Four hooks clamp a plug-in switch to its busway, each drawn up behind a rail by one bolt. The fitter works from the front and cannot see or hold the hook. Distances are from the bolt's axis, and from the rail's front face backward.

- Bolt: M8, class 8.8, 70 mm long. It may be tightened fully, to about 16 kN.
- Rail: 15 to 19 mm to one side of the bolt, 48 mm deep. The hook bears on its back edge.
- Bracket: a 4 mm plate on the rail's front face. It supports the hook 28 mm to the other side, where it has a slot of 11 mm (along the rail) by 9 mm.
- Spring: 12.5 mm outside, round the bolt between bracket and hook.
- Release: slackened by 5 mm, the hook must turn 90° and clear the rail.
- Indoors; 6,000 a year.

A fitter with a long spanner will tighten the bolt as far as it goes, so that sets the strength. At 16 kN the rail takes 16 x 28 / 45 = 10 kN, 17 mm from the bolt. That is 170 N·m on the section beside the thread, 18 x 8 mm: 170,000 / 192 = about 880 MPa. Mild steel would bend open. I use C45, hardened and tempered to 38 HRC after bending and tapping.

The hook is an L of 8 mm plate. The toe reaches 5 mm past the rail, and the heel stands on the bracket. A tongue 3 mm high on the heel sits in the bracket's slot and stops the hook turning with the bolt; 5 mm of slack frees it.

The width is 26 mm. Turned 90°, the hook then reaches 13 mm from the bolt and clears the rail by 2 mm.

The bend has an 18 mm inside radius, 2.25 thicknesses, which is gentle for C45 and leaves the M8 thread 2 mm clear of the curve. Zinc plating is followed by baking.

CAD program (FreeCAD, mm):

```python
"""Hanger hook."""

import FreeCAD as App
import Part
from FreeCAD import Vector

RAIL_IN = 91
RAIL_OUT = 95
RAIL_DEPTH = 48
HANGER_Y = RAIL_OUT + 15
HANGER_W = 26
HANGER_T = 8
HEEL = 28
TONGUE = (10, 3)
HANGER_BOLT = 8


def strip(start, corner, end, t, radius):
    """Section of bent sheet about its middle line."""
    # square bend, radius on the inside
    u = (start - corner).normalize()
    v = (end - corner).normalize()
    mid = (u + v).normalize()
    centre = corner + (u + v) * (radius + t / 2)
    outer = radius + t

    a, b = start + v * (t / 2), centre - v * radius
    c, d = centre - u * radius, end + u * (t / 2)
    e, f = end - u * (t / 2), centre - u * outer
    g, h = centre - v * outer, start - v * (t / 2)
    edges = [
        Part.LineSegment(a, b).toShape(),
        Part.Arc(b, centre - mid * radius, c).toShape(),
        Part.LineSegment(c, d).toShape(),
        Part.LineSegment(d, e).toShape(),
        Part.LineSegment(e, f).toShape(),
        Part.Arc(f, centre - mid * outer, g).toShape(),
        Part.LineSegment(g, h).toShape(),
        Part.LineSegment(h, a).toShape(),
    ]
    return Part.Face(Part.Wire(edges))


toe = -RAIL_DEPTH - HANGER_T / 2
x = -HANGER_W / 2
section = strip(
    Vector(x, RAIL_IN - HANGER_Y - 5, toe),
    Vector(x, HEEL, toe),
    Vector(x, HEEL, 0),
    HANGER_T,
    18,
)
hook = section.extrude(Vector(HANGER_W, 0, 0))
tongue = Part.makeBox(
    TONGUE[0], HANGER_T, TONGUE[1], Vector(-TONGUE[0] / 2, HEEL - HANGER_T / 2, 0)
)
hook = hook.fuse(tongue).removeSplitter()
hook = hook.cut(Part.makeCylinder(HANGER_BOLT / 2, 12, Vector(0, 0, toe - 6)))

result = hook
Part.show(result)
```
